The outermost plate of an arc chute helps to draw in and cool the arc, and it also carries the spring clip that holds the chute in the switch. Distances are from the switch's shaft axis, along the plate. Two insulating side sheets, 1.5 mm thick with inner faces 22.4 mm apart, have slots of 2.8 × 1.2 mm centred at 42 and 57 mm to hold it; the chute ends at about 70 mm. The clip is fixed by two 2.5 mm rivets, 11 mm apart, at 64.5 mm. A live contact 3 mm thick stands midway between the sheets, with its nearest edge about 35 mm from the axis. When the switch is on, a copper blade 2.5 mm thick lies on each face of the contact and points outward from the axis, at 16° to the plate. The blades are 17 mm wide, narrow to 6 mm over their last 5.5 mm and end 37 mm from the axis. The plate must keep 8 mm from the contact and from the closed blades. Pulling the chute out takes up to 45 N. The need is 360,000 a year.

The plate must be magnetic to pull the arc in, and soft enough to stake. DC01 sheet, 1 mm thick, blanked and zinc plated, does both.

It fills the 22.4 mm between the sheets and runs from 40 to 69 mm. A notch 17 mm wide and 9 mm deep faces the contact and leaves two limbs. Each limb is 7 mm to the side of the contact and about 5 mm beyond its edge, so √(7² + 5²) = 8.6 mm away. The closed blades come nearer: from a limb's rounded corner, their edge is about 4.6 mm to the side and 6.6 mm off in the plane in which they turn, so √(4.6² + 6.6²) = 8.0 mm away. That just meets the need, with nothing to spare.

Four tabs, 2.6 mm wide, pass through the slots and are staked over the sheets, with heads 0.5 mm high. They hold the chute together without screws.

Behind the notch the plate stays whole, which leaves room for two 2.6 mm rivet holes. The notch's inner corners have a 4 mm radius.

CAD program (FreeCAD, mm):

```python
"""End plate."""

import FreeCAD as App
import Part
from FreeCAD import Vector

PLAY = 0.1
CHUTE_W = 25.4
CHEEK_T = 1.5
PLATE_T = 1
END_PLATE_OUT = 69
END_NOTCH = (17, 40, 49, 0.5)
TABS = (42, 57)
TAB_W = 2.6
TAB_HEAD = 0.5
TAB_SPREAD = 0.35
RIVET_D = 2.5
RIVET_AT = 64.5
RIVET_SPAN = 11
PLATE_W = CHUTE_W - 2 * CHEEK_T


def both_sides(right):
    """Corners (x, y, radius) of an outline, from its right half."""
    return right + [(-x, y, r) for x, y, r in reversed(right)]


def outline(corners):
    """A face from square corners (x, y, radius)."""
    points = [Vector(x, y, 0) for x, y, r in corners]
    ends = []
    for i, (x, y, r) in enumerate(corners):
        p = points[i]
        before = (points[i - 1] - p).normalize()
        after = (points[(i + 1) % len(points)] - p).normalize()
        ends.append((p + before * r, p + after * r))

    edges = []
    for i, (start, end) in enumerate(ends):
        edges.append(Part.LineSegment(ends[i - 1][1], start).toShape())
        r = corners[i][2]
        if r:
            centre = start + end - points[i]
            middle = centre + (points[i] - centre).normalize() * r
            edges.append(Part.Arc(start, middle, end).toShape())
    return Part.Face(Part.Wire(edges))


def tabbed(places, wide, reach):
    """Corners of the tabs along the right edge of a piece that stands between the cheeks."""
    half = [(PLATE_W / 2, wide / 2), (reach, wide / 2)]
    return [(x, y + s * w, 0) for y in places for s in (-1, 1) for x, w in half[::-s]]


RIVET_HOLES = [(s * RIVET_SPAN / 2, RIVET_AT, RIVET_D + PLAY) for s in (1, -1)]


def plate_plan(out, notch, reach):
    wide, tip, root, r = notch
    return both_sides([(wide / 2, root, 4), (wide / 2, tip, r), (PLATE_W / 2, tip, r), *tabbed(TABS, TAB_W, reach), (PLATE_W / 2, out, 1)])


face = outline(plate_plan(END_PLATE_OUT, END_NOTCH, CHUTE_W / 2))
plate = face.translated(Vector(0, 0, -PLATE_T / 2)).extrude(Vector(0, 0, PLATE_T))
for x, y, d in RIVET_HOLES:
    plate = plate.cut(Part.makeCylinder(d / 2, PLATE_T + 2, Vector(x, y, -PLATE_T / 2 - 1)))

head_w = TAB_W + 2 * TAB_SPREAD
head_t = PLATE_T + 2 * TAB_SPREAD
heads = [
    Part.makeBox(TAB_HEAD, head_w, head_t, Vector(x, y - head_w / 2, -head_t / 2))
    for x in (CHUTE_W / 2, -CHUTE_W / 2 - TAB_HEAD)
    for y in TABS
]

result = plate.multiFuse(heads).removeSplitter()
Part.show(result)
```
